Wires run along the axis of a hollow robot joint and leave through a turning tube at its tail. This part holds them there, so that their twist never reaches the plug beside it. The datum is the outer face of the fixed tail bracket, on the joint's axis.
- Bracket: a 23 mm bearing seat opens in this face; two M2.5 threads lie 16.5 mm from the axis, at +60° and −60°.
- The tube, 17 mm outside and 15 mm inside, ends 0.76 mm below the face and must not be touched.
- Bundle: 5.4 mm thick, to be held centred on the axis by a cable tie.
- The wires twist up to 170° each way, many times an hour, and must not chafe.
- Quantity: 480 a year.

The loads are a cable tie's pull and some twist, but the shape combines a plate, an eye and an upright tongue with a hook. Sintered PA12 gives that in one piece with no tool, and it insulates.

The plate is 2.5 mm thick: a 23 mm disc that covers the bearing seat, with two ears out to the screws. The tongue stands 6 mm high, 5 mm wide and 3 mm thick. Its face is 2.7 mm off the axis, half the bundle, so the tied wires lie exactly on the axis and twist without being swung round. A 0.8 mm lip at its top keeps the tie from slipping off.

The eye is 7.8 mm, wider than the bundle, and is shifted 1.3 mm away from the tongue so that its edge runs up to the tongue's face. A 1 mm chamfer on the tube's side takes away the corner where the moving wires would rub.

The model, in build123d:

```python
"""Cable clamp large. The wires pass its eye and are tied to its tongue: they stay clear of the turning tube, and no twist reaches their plug."""

import math
from dataclasses import dataclass
from build123d import *

def sin(degrees):
    return math.sin(math.radians(degrees))


def cos(degrees):
    return math.cos(math.radians(degrees))


def circle_of(pitch_d, count, first=0.0):
    return [(pitch_d / 2 * cos(first + 360 * k / count), pitch_d / 2 * sin(first + 360 * k / count)) for k in range(count)]


PITCH = {2: 0.4, 2.5: 0.45, 3: 0.5, 4: 0.7, 5: 0.8, 6: 1, 8: 1.25, 10: 1.5}
CLEAR = {2.5: 2.9, 3: 3.4, 4: 4.5, 5: 5.5, 6: 6.6, 8: 9, 10: 11}


@dataclass(frozen=True)
class Spindle:
    """What goes with one size of hollow shaft: cable tube, bearings, seal, brake, encoders and board."""
    name: str
    journal_d: float
    bore_d: float
    tube_d: float  # as ground
    tube_stock: float
    spigot_d: float  # of the hub, which centres the driven link
    bearing: str
    bearing_d: float
    bearing_w: float
    race_d: float  # between the bearing's rings
    seal_d: float
    seal_w: float
    brake_d: float
    brake_l: float
    tail_bearing: str  # of the cable tube
    tail_d: float
    ring_d: float  # of both encoder rings
    track_d: float  # midway between a ring's two tracks, which lie 3.6 apart
    board_d: float
    post_pcd: float
    post_screw: float
    lead_r: float  # where the motor's leads pass the back wall
    lead_d: float
    notch_r: float  # and where they pass the board
    plug_r: tuple  # bus in, bus out, motor
    power_wires: int  # side by side in each pole of the 48 V
    bundle_d: float

    tube_bore = property(lambda s: s.tube_stock - 2 * TUBE_WALL)
    stub_d = property(lambda s: s.journal_d - 1.6)


LARGE = Spindle("large", journal_d=25, bore_d=20, tube_d=17, tube_stock=17.462, spigot_d=28, bearing="6805", bearing_d=37, bearing_w=7, race_d=28.8, seal_d=32, seal_w=4,
                brake_d=54, brake_l=14, tail_bearing="6703", tail_d=23, ring_d=34.5, track_d=27, board_d=75, post_pcd=65, post_screw=3, lead_r=30.5, lead_d=6, notch_r=30,
                plug_r=(26.5, 26.5, 23), power_wires=4, bundle_d=5.4)
TUBE_WALL = 1.2
FIRST_POST = 60
SPIDER_ARM = 7
CLAMP_T = 2.5
TONGUE_H = 6


@dataclass
class Holes:
    """A pattern of holes that go into a face. A tapped hole's depth is its thread's; a blind one is drilled three pitches further."""
    face: Plane
    spots: list
    d: float
    depth: float
    kind: str = "drill"  # drill, ream or tap
    blind: bool = False
    counterbore: tuple = None  # diameter, depth
    countersink: float = 0

    @property
    def places(self):
        return [self.face.location * Pos(x, y) for x, y in self.spots]

    @property
    def drill_depth(self):
        return self.depth + (3 * PITCH[self.d] if self.kind == "tap" else 1 if self.kind == "ream" else 0) * self.blind

    @property
    def drill_d(self):
        return {"drill": self.d, "ream": round(self.d - 0.1, 1) if self.d < 13 else round(self.d) - 0.5}.get(self.kind) or round(self.d - PITCH[self.d] + 0.001, 2 if self.d < 3 else 1)

    @property
    def threads(self):
        return [{"male": False, "d": self.d, "pitch": PITCH[self.d], "from": point(at), "to": point(at, z=-self.depth)} for at in self.places if self.kind == "tap"]


def point(at, x=0.0, y=0.0, z=0.0):
    return [round(v, 4) for v in (at * Pos(x, y, z)).position]


def top(z):
    return Plane.XY.offset(z)


def underside(z):
    return Plane((0, 0, z), x_dir=(1, 0, 0), z_dir=(0, 0, -1))


def chamfered(points):
    """A closed outline; a third number at a corner is its chamfer."""
    out = []
    for before, here, after in zip(points[-1:] + points[:-1], points, points[1:] + points[:1]):
        if len(here) == 2:
            out.append(here)
        else:
            out += [tuple(h + (o - h) * here[2] / math.dist(here[:2], other[:2]) for h, o in zip(here[:2], other)) for other in (before, after)]
    return out


def outline(points):
    """A flat face; a third number at a corner is its radius."""
    with BuildSketch(mode=Mode.PRIVATE) as sketch:
        Polygon(*[p[:2] for p in points], align=None)
        for x, y, radius in (p for p in points if len(p) == 3):
            fillet(sketch.vertices().sort_by_distance((x, y, 0))[0], radius)
    return sketch.sketch


def spun(profile):
    with BuildPart(mode=Mode.PRIVATE) as solid:
        with BuildSketch(Plane.XZ):
            Polygon(*chamfered(list(profile)), align=None)
        revolve(axis=Axis.Z)
    return solid.part


def pad(shape, plane, height, mode=Mode.ADD, both=False):
    """Extrudes an outline, or a sketch, from a plane."""
    flat = outline(shape) if isinstance(shape, (list, tuple)) else shape
    extrude(flat.moved(plane.location), amount=height, dir=plane.z_dir, both=both, mode=mode)


def drill(*patterns):
    for holes in patterns:
        r, mouth = holes.d / 2, [(holes.d / 2, 0)]
        if holes.counterbore:
            mouth = [(holes.counterbore[0] / 2, 0), (holes.counterbore[0] / 2, -holes.counterbore[1]), (r, -holes.counterbore[1])]
        if holes.countersink:
            mouth = [(holes.countersink / 2, 0), (r, r - holes.countersink / 2)]
        core = [(holes.drill_d / 2, -holes.depth), (holes.drill_d / 2, -holes.drill_depth)] if holes.blind and holes.kind == "tap" else []
        tool = spun([(0, 0), *mouth, (r, -holes.depth if core else -holes.drill_depth), *core, (0, -holes.drill_depth - 0.3 * holes.drill_d * holes.blind)])
        add([tool.moved(at) for at in holes.places], mode=Mode.SUBTRACT)


def clamp_screws(spindle):
    return circle_of(spindle.tail_d + 10, 3, FIRST_POST)[::2]


spindle = LARGE

face, eye, crown = spindle.bundle_d / 2, spindle.bundle_d + 2.4, CLAMP_T + TONGUE_H
with BuildPart() as clamp:
    with BuildSketch():
        Circle(spindle.tail_d / 2)
        with PolarLocations(spindle.tail_d / 2, 2, FIRST_POST, -4 * FIRST_POST):
            SlotCenterToCenter(10, SPIDER_ARM)
    extrude(amount=CLAMP_T)
    pad([(face, CLAMP_T), (face + 3, CLAMP_T), (face + 3, crown - 1.2), (face + 3.8, crown - 1.2), (face + 3.8, crown), (face, crown, 1)], Plane.XZ.rotated((0, 0, 180)), 2.5, both=True)
    drill(Holes(underside(0), [(eye / 2 - face + 0.1, 0)], eye, CLAMP_T, countersink=eye + 2), Holes(top(CLAMP_T), clamp_screws(spindle), CLEAR[2.5], CLAMP_T))

result = clamp.part
```
